Power leads leave a sawn aluminium tube at its ends and bend away there. Vibration in flight would let the edge cut them. Design the piece that keeps them off it.

The tube is 25 mm wide and 45 high outside. Measured from its underside, the hollow runs from 8 to 42.5 mm and is 21 mm wide. On one side wall a land stands 3 mm into the hollow, full between 13 and 27 mm height and run out at 12 and 28. Seen from outside, the land is on the left at one end of the tube and on the right at the other. One piece must fit both.

The fullest tube carries two 8.5 mm leads and a 7 mm cable. The piece goes in by hand and must stay there. It sits in a closed housing with some damp. Each drone has four tube ends, so we need 8,000 a year.

Something soft that grips by itself suits this job, so it is moulded in thermoplastic elastomer and needs no glue or screw.

A plug goes 5 mm into the hollow. Without ribs it is 21.1 mm wide at the flange in a 21 mm opening, and its draft leaves only 0.01 mm of squeeze at the tip. That alone doesn't surely hold it: tube and moulding can each be off by about 0.2 mm, so a plain plug may be up to 0.3 mm loose and shake out. So each side of the plug has two lengthwise ribs 0.4 mm high, one above the notch and one below. Across them it is 21.9 mm wide at the flange, and the loosest pair still has 0.9 - 0.4 = 0.5 mm of squeeze there. The ribs slope by 2 degrees, so that they start more easily by hand; at the tip the loosest pair keeps 0.15 mm. A 1.5 mm flange covers the sawn face, all but its lowest 2 mm and top 0.5 mm, and stops the plug at its depth.

The land changes sides between the two ends. I notch the plug on both sides, so the same piece fits everywhere. The price is a narrower passage: with walls of 1.3 mm at the notches, the bore is 12.5 mm wide and 32 mm high. Two leads and a cable stacked in it need 8.5 + 8.5 + 7 = 24 mm, so they pass.

The bore opens slightly outward for the mould's pin, and its outer edge is rounded with 1.2 mm where the leads bend over it.

The model, in CadQuery:

```python
"""Rail liner. z = 0 meets the end of the rail, whose foot is at y = 0. It is notched on both sides for the rail's land, so it fits either end."""

import math
import cadquery as cq

DRAFT = 1.0
RAIL_WIDTH = 25
RAIL_HEIGHT = 45
RAIL_WALL = 2
RAIL_FOOT = 8
RAIL_LAND = 5
LINER_WALL, LINER_DEPTH, LINER_FLANGE = 1.3, 5, 1.5  # keeps the leads off the sawn ends of a rail
GRIP_RIBS, GRIP_RISE, GRIP_WIDTH, GRIP_DRAFT = (10, 35), 0.4, 1.6, 2  # ribs at these heights, below and above the notches, hold the plug in the widest rail


def inset(depth, draft):
    return depth * math.tan(math.radians(draft))


wide, narrow, low, high = RAIL_WIDTH / 2 - RAIL_WALL + 0.05, RAIL_WIDTH / 2 - RAIL_LAND + 0.05, RAIL_FOOT - 0.05, RAIL_HEIGHT - RAIL_WALL - 0.45


def plug_outline(d):
    """The plug's outline, with every side moved inward by d."""
    s = d * (math.sqrt(10) - 1) / 3  # the notches' ends slope 1 in 3
    half = [(wide - d, low + d), (wide - d, 12 - s), (narrow - d, 13 - s), (narrow - d, 27 + s), (wide - d, 28 + s), (wide - d, high - d)]
    return [*half, *[(-x, y) for x, y in half[::-1]]]


liner = (
    cq.Workplane("XY", origin=(0, (2 + RAIL_HEIGHT - 0.5) / 2, 0))
    .rect(RAIL_WIDTH, RAIL_HEIGHT - 0.5 - 2)
    .extrude(LINER_FLANGE)
    .edges("|Z")
    .fillet(2)
)
plug = (
    cq.Workplane("XY")
    .polyline(plug_outline(0))
    .close()
    .workplane(offset=-LINER_DEPTH)
    .polyline(plug_outline(inset(LINER_DEPTH, 0.5)))
    .close()
    .loft()
)
liner = liner.union(plug)

rib_length, rib_inset = 2 * (wide + GRIP_RISE), inset(LINER_DEPTH, GRIP_DRAFT)
for y in GRIP_RIBS:  # a bar right across gives a rib on each side; the bore then clears its middle
    bar = (
        cq.Workplane("XY", origin=(0, y, 0))
        .rect(rib_length, GRIP_WIDTH)
        .workplane(offset=-LINER_DEPTH)
        .rect(rib_length - 2 * rib_inset, GRIP_WIDTH - 2 * rib_inset)
        .loft()
    )
    liner = liner.union(bar)

bore_width, bore_height = 2 * (narrow - LINER_WALL), high - low - 2 * LINER_WALL
bore_depth = LINER_DEPTH + LINER_FLANGE
flare = inset(bore_depth, DRAFT)
bore_bottom = cq.Sketch().rect(bore_width, bore_height).vertices().fillet(2).reset()
bore_top = cq.Sketch().rect(bore_width + 2 * flare, bore_height + 2 * flare).vertices().fillet(2 + flare).reset()
bore = (
    cq.Workplane("XY", origin=(0, (low + high) / 2, -LINER_DEPTH))
    .placeSketch(bore_bottom, bore_top.moved(cq.Location(cq.Vector(0, 0, bore_depth))))
    .loft()
)
liner = liner.cut(bore)

result = (
    liner.faces(">Z")
    .edges(cq.selectors.BoxSelector((-narrow, low, 0), (narrow, high, 2 * LINER_FLANGE)))
    .fillet(1.2)
)
```
